The contacts of a 12 kV vacuum interrupter open inside an insulating tube. The tube separates the two live ends, holds the vacuum and carries a steel shield that catches metal vapour.

Heights are from the tube's lower end.
- End caps: flat metal flanges, 88 mm across and flat from 74 outward, at heights 0 and 150. They are brazed on in a vacuum furnace.
- Shield: 66 across below, 74 above, with a flat step between, whose underside must rest at height 79. After insertion a bead, about 70 across, is rolled out of it, centred 9.2 below the step. It must be free to grow in the furnace.
- Voltage between the ends: 42 kV for a minute, 75 kV impulse, in indoor air.
- Outside pressure 0.1 MPa.
- Cooling air rises round the tube in a bore of 129, flattened at the rear to 56 from the axis.
- Yearly need: 3,600.

Brazing heat and a lasting vacuum rule out plastics, so the tube is alumina. It is pressed isostatically, turned while green and fired. Then the ends are ground and metallised, and the outside is glazed.

It is 150 long, which spreads the impulse to 75 kV / 150 mm = 0.5 kV/mm along the outside. The outside is 88 and the bore 76. That leaves end rings 6 mm wide, wholly on the flat of the caps' flanges. Air pressure loads it endways with only 608 N / 1,546 mm² = 0.4 MPa.

A rib inside, 68 across, carries the shield. Its square top, at height 79, takes the flat step. Its bore leaves 1 mm round the shield's lower part, and the tube leaves 1 mm round the upper, so the steel can grow without touching. Below a 7 mm land the rib slopes back at 45°, which makes room for the bead that keeps the shield from lifting out.

CAD program (CadQuery, mm):

```python
"""Envelope."""

import cadquery as cq

ENVELOPE_LONG = 150
ENVELOPE_R = 44
ENVELOPE_WALL = 6
SHIELD_SEAT = 79

bore, rib = ENVELOPE_R - ENVELOPE_WALL, 34
envelope = (
    cq.Workplane("XZ")
    .polyline([
        (bore, 0),
        (ENVELOPE_R, 0),
        (ENVELOPE_R, ENVELOPE_LONG),
        (bore, ENVELOPE_LONG),
        (bore, SHIELD_SEAT),
        (rib, SHIELD_SEAT),
        (rib, SHIELD_SEAT - 7),
        (bore, SHIELD_SEAT - 11),
    ])
    .close()
    .revolve(360, (0, 0, 0), (0, 1, 0))
)

result = envelope
```
